- Keeps grit and water out of the mouth of a robot's telescopic boom.
- Outer tube: 31 mm square inside, corner radius 2 mm.
- Sliding tube, centred in it: 25 mm square outside, corner radius 3 mm.
- Plastic slide pads begin 4 mm inside the mouth, which is the datum.
- Travel 300 mm at 25 mm/s, with 0.1 mm of side play.
- Drag must stay small beside the drive's 200 N.
- Mud, rain and road dust.
- 30 a year, plus spares.

The gap is 3 mm all round and the tube moves slowly, so a soft ring that touches lightly is enough. A moulded rubber lip would need a tool for thirty pieces. Felt can be laser-cut from sheet, holds oil and does not scratch the tube.

The outside is 31 mm square with 2 mm corners and fills the mouth, where it is glued. The opening is 24.6 mm square, so the felt presses 0.2 mm on each side. That is more than the 0.1 mm of play, and contact remains when the tube shifts.

A thickness of 3 mm leaves 1 mm before the slide pads. The opening's corners are 2.8 mm and follow the tube's 3 mm.

CAD program (FreeCAD, mm):

```python
"""Boom wiper. Oiled felt that closes the mouth round the inner boom."""

import FreeCAD as App
import Part
from FreeCAD import Vector

OUTER = 35
INNER = 25
TUBE_WALL = 2
WIPER_T = 3


def rounded_block(side, r, height):
    """A square block about the z axis, its upright edges rounded to r."""
    block = Part.makeBox(side, side, height, Vector(-side / 2, -side / 2, 0))
    upright = [e for e in block.Edges if e.BoundBox.ZLength > height / 2]
    return block.makeFillet(r, upright)


outer = rounded_block(OUTER - 2 * TUBE_WALL, 4 - TUBE_WALL, WIPER_T)
inner = rounded_block(INNER - 0.4, 2.8, WIPER_T)

result = outer.cut(inner)
Part.show(result)
```
